Inside a turning drum, this lug holds the outer end of one spoke of a cross that carries a reinforcing cage. Radii count from the drum's axis, levels from its middle plane.
- The drum has a bore radius of 770 mm and a 10 mm wall. A web stiffens it from outside between levels −15 and +15.
- The spoke is 40 mm wide and fills levels −40 to +20. Its end is turned to a radius of 754.9 mm, with 5 mm chamfers.
- The spoke has an M16 thread at a radius of 725 mm, open toward the lug at level +20.
- With the spoke pointing down, 22.1 kN presses outward on the lug.
- With the spoke level, up to 12.8 kN acts across it at the thread, and reverses every turn.
- Drag pulls the spoke off the lug with 2.2 kN.
- The outward load must not depend on the screw's friction.
- 240 a year.

The lug has to hold the spoke sideways and also give it something to stand on. An angle does both: a 40 mm thick plate takes the M16 screw, and a foot reaches 50 mm under the spoke's end. It is milled in one piece from sawn S355 bar, so no weld lies in the inner corner.

The foot runs from the plate to level −30, right across the web. The cage's push therefore goes into the web instead of bending the drum's 10 mm wall. The turned spoke end meets the flat step along a line 45 mm long: 0.418 × √(22,100 × 210,000 / (45 × 755)) = 155 MPa.

Across the spoke, the 50 mm wide plate sees 12,800 × 30 / 16,700 = 23 MPa at the step. That is low, as suits a load that reverses every turn.

The inner corner has a 4 mm fillet, which the spoke's 5 mm chamfer clears. The sole is flat; over 50 mm it leaves the drum by only 0.4 mm, which the weld bridges.

CAD program (build123d, mm):

```python
"""Spoke lug. An angle in one piece. The spoke is screwed against z = 0 and stands on the foot, which is welded all round into the drum.
The origin is on the screw's axis, at a radius of 725 and level +20; X points outward to the drum, and Z toward higher levels."""

from math import sqrt
from build123d import *

BORE_R = 770
SPOKE_BOLT_R = 725
SPOKE_SEAT_R = 755
TAB_R = 695
LUG_W = 50
LUG_T = 40
LUG_FOOT, LUG_FILLET = 50, 4  # a lug's foot reaches under the spoke and across the track web
CLEARANCE = {4: 4.5, 5: 5.5, 6: 6.6, 8: 9, 10: 11, 12: 13.5, 16: 17.5}

sole = sqrt(BORE_R**2 - LUG_W**2 / 4) - SPOKE_BOLT_R
top, step = sole - (BORE_R - TAB_R), SPOKE_SEAT_R - SPOKE_BOLT_R
with BuildPart() as lug:
    with BuildSketch(Plane.XZ) as section:
        Polygon((top, 0), (step, 0), (step, -LUG_FOOT), (sole, -LUG_FOOT), (sole, LUG_T), (top, LUG_T), align=None)
        fillet(section.vertices().sort_by_distance((step, 0))[0], LUG_FILLET)
    extrude(amount=LUG_W / 2, both=True)
    Hole(CLEARANCE[16] / 2)

result = lug.part
```
